A hollow screw raises a 500 kg rack by 50 mm without turning; this part turns round it and drives it. Heights are from the underside of its bearing, and the axis is vertical.

- Screw: trapezoidal, 160 mm, 10 mm lead. A ring on its tail must meet this part at -16 mm, and a shoulder on its head at +63 mm, each just beyond the stroke.
- Bearing: 180 mm bore, 22 mm wide; carries everything.
- A ring nut, M178 × 2 and 14 mm high, clamps the bearing's inner ring from below.
- Gear: 170 mm bore, 20 mm thick, underside at +38 mm, eight M6 screws on a 192 mm circle.
- Load 5.3 kN in use, 8.5 kN rated, at 75 rpm; torque 87 N m.
- Greased from inside the screw. 200 a year.

Sliding under load against a steel screw calls for phosphor bronze. The two end stops give a length of 79 mm, of which about 67 mm is engaged at either end of the stroke. That is 6.7 turns of 2,435 mm² each, so 5.3 kN presses with only 0.32 MPa.

I turn it from tube. The bearing's seat and both threads are cut in one holding, so that the screw runs true to the bearing.

From below come the M178 thread, a relief groove, the 180 mm seat, and a flange of 204 × 16 mm. The flange rests on the bearing's inner ring and carries the gear, with eight M6 threads right through it. Above it a spigot of 169.8 mm centres the gear. The spigot's wall over the thread's root is 4.4 mm, enough because the gear's torque goes through the flange.

The model, in CadQuery:

```python
"""Lift nut. z = 0 lies 174 mm below the underside of the bearing."""

from math import radians, tan
import cadquery as cq

LEAD_IN = 0.5
PILOT_PLAY = 0.18
LEAD = 10
SCREW_D, THREAD_CLEAR, FLANK_PLAY = 160, 0.5, 0.3
SCREW_Z = 120
RELIEF_TOP = 238
NUT_Z, OVERRUN = 158, 1  # the screw's ring and shoulder meet the nut this far beyond each end of the stroke
NUT_BEARING = (180, 225, 22)
NUT_BEARING_Z = 174
NUT_FLANGE_Z = NUT_BEARING_Z + NUT_BEARING[2]
NUT_FLANGE_D, NUT_FLANGE_T, NUT_SPIGOT, NUT_CIRCLE = 204, 16, 170, 192
ROUND_NUT_THREAD = (178, 2)
LIFT_GEAR_Z = NUT_FLANGE_Z + NUT_FLANGE_T


def half_section(*points):
    """A turned piece's half section through (diameter, z) or (diameter, z, chamfer)."""
    corners = [cq.Vector(p[0] / 2, p[1]) for p in points]
    outline = []
    for i, p in enumerate(points):
        corner = corners[i]
        if len(p) > 2:
            for neighbour in (corners[i - 1], corners[(i + 1) % len(corners)]):
                outline.append(corner + (neighbour - corner).normalized() * p[2])
        else:
            outline.append(corner)
    return cq.Workplane("XZ").polyline([(v.x, v.y) for v in outline]).close()


def groove_half(d, way):
    """Half the width of the thread's groove at a diameter, in the screw (1) or the nut (-1)."""
    return LEAD / 4 + FLANK_PLAY / 4 + way * (d - SCREW_D + LEAD / 2) / 2 * tan(radians(15))


def thread_groove(deep_d, open_d, z):
    """One turn of the trapezoidal groove, from its root at deep_d out past open_d; its middle crosses +x at height z."""
    pitch_d, way = SCREW_D - LEAD / 2, 1 if open_d > deep_d else -1
    profile = [(d / 2, z + s * groove_half(d, way)) for d, s in ((deep_d, -1), (open_d + way, -1), (open_d + way, 1), (deep_d, 1))]
    helix = cq.Wire.makeHelix(LEAD, LEAD, pitch_d / 2, center=cq.Vector(0, 0, z))
    return cq.Workplane("XZ").polyline(profile).close().sweep(cq.Workplane(obj=helix), isFrenet=True)


NUT_BORE = SCREW_D - LEAD
NUT_ROOT = SCREW_D + 2 * THREAD_CLEAR
NUT_TOP = RELIEF_TOP - OVERRUN
NUT_GROOVE_Z = SCREW_Z + LEAD * 2.5


def lift_nut_section():
    seat, (thread, pitch) = NUT_BEARING[0], ROUND_NUT_THREAD
    return half_section((NUT_BORE, NUT_Z, 2), (thread, NUT_Z, 1.5), (thread, NUT_BEARING_Z - 3), (thread - 2 * pitch, NUT_BEARING_Z - 3), (thread - 2 * pitch, NUT_BEARING_Z + 1), (seat, NUT_BEARING_Z + 1, LEAD_IN), (seat, NUT_FLANGE_Z),
                        (NUT_FLANGE_D, NUT_FLANGE_Z, LEAD_IN), (NUT_FLANGE_D, LIFT_GEAR_Z, LEAD_IN), (NUT_SPIGOT - PILOT_PLAY, LIFT_GEAR_Z), (NUT_SPIGOT - PILOT_PLAY, NUT_TOP, LEAD_IN), (NUT_BORE, NUT_TOP, 2))


nut = lift_nut_section().revolve(360, (0, 0, 0), (0, 1, 0))
turn = thread_groove(NUT_ROOT, NUT_BORE, NUT_GROOVE_Z)
for k in range(int((NUT_TOP - NUT_GROOVE_Z) / LEAD) + 1):
    nut = nut.cut(turn.translate((0, 0, k * LEAD)), clean=False)

holes = (
    cq.Workplane("XY", origin=(0, 0, LIFT_GEAR_Z))
    .polarArray(NUT_CIRCLE / 2, 22.5, 360, 8)
    .circle(6 / 2)
    .extrude(-NUT_FLANGE_T)
)

result = nut.cut(holes)
```
